On a furnace's ceramic heater tube, 73 mm across and 151 mm long, 70 turns of 1 mm resistance wire lie 2 mm apart between 6 and 146 mm from the lower end, kept apart by a thread that stands 0.8 mm out from the tube, and they need a cover that holds them in place and carries their 1,540 W away at up to 1,200 °C. The tube's lowest 3 mm stand in a groove in the floor and must stay bare; the wire's lower tail turns down 6 mm above the tube's end, and its upper tail leaves outward at 146 mm and must be free to move up and down, since the rod it is welded to grows with heat. Fibre felt, cut to suit, fills the space from the cover to a can of 142 mm bore. On the rims of tube and cover lie 4 mm of squeezed felt and a collar 20 mm high, which carries a full crucible of 35 N; 2,000 heaters are built a year.

A refractory cement poured round the wound tube in a card sleeve reaches every turn, which no preformed shell would. Wire bedded in it passes its heat on by contact and cannot creep out of place when soft.

The jacket is 82 mm across, so 3.5 mm of cement lies over the wire. Each further millimetre would add about 39 cm³ to be heated at every start, and take room from the felt. It runs from 3 mm above the tube's lower end, which leaves the foot free for its groove, up to the rim. Even if the jacket alone bore the crucible's 35 N, its end of 11 cm² would be pressed with only 0.03 N/mm².

Two openings, each 6 mm wide, go through the whole wall where the tails come out. The lower one is open at the bottom, so the tail can turn straight down. The upper one is open at the top and 9 mm high. It leaves 3.5 mm below the wire and 4.5 mm above it, up to the felt, so the tail can follow its rod without cracking the cement. If it stopped 3.5 mm above the wire, only 1 mm of cement would bridge its 6 mm width at the rim, and that would be likely to chip and drop crumbs round the tail.

CAD program (FreeCAD, mm):

```python
"""Cement jacket. Alumina cement over the winding; what runs in between wire and thread is left out."""

import FreeCAD as App
import Part
from FreeCAD import Vector

SEAT_H = 3
BORE_R, BORE_DEPTH, CHAMBER_WALL = 31.5, 172, 5  # the depth, from the collar's top down to the floor
WIRE, TURNS, PITCH, TAIL_BEND, COIL_START = 1, 70, 2, 3, 6  # 16.3 m of FeCrAl: 30.2 ohms cold, 1540 W hot
JACKET_R = 41
GASKET_T = 4  # the felt on the rim, 5 thick before the collar squeezes it
COLLAR_H = 20
CHAMBER_R, CHAMBER_H = BORE_R + CHAMBER_WALL, BORE_DEPTH - COLLAR_H - GASKET_T + SEAT_H
COIL_R = CHAMBER_R + WIRE / 2
COIL_END = COIL_START + TURNS * PITCH

low, high, coil = COIL_START - WIRE, COIL_END + PITCH, CHAMBER_R + WIRE
jacket = Part.makeCylinder(JACKET_R, CHAMBER_H - SEAT_H, Vector(0, 0, SEAT_H))
jacket = jacket.cut(Part.makeCylinder(CHAMBER_R, CHAMBER_H - SEAT_H, Vector(0, 0, SEAT_H)))
jacket = jacket.cut(Part.makeCylinder(coil, high - low, Vector(0, 0, low)))

size = Vector(2 * (JACKET_R - CHAMBER_R), 2 * TAIL_BEND, 2 * (TAIL_BEND + WIRE))
for centre, height in ((Vector(COIL_R, -TAIL_BEND / 2, SEAT_H), size.z), (Vector(COIL_R, TAIL_BEND / 2, COIL_END), 2 * size.z)):
    jacket = jacket.cut(Part.makeBox(size.x, size.y, height, centre - size * 0.5))  # the tails come out here; the upper opening runs out through the rim

result = jacket
Part.show(result)
```
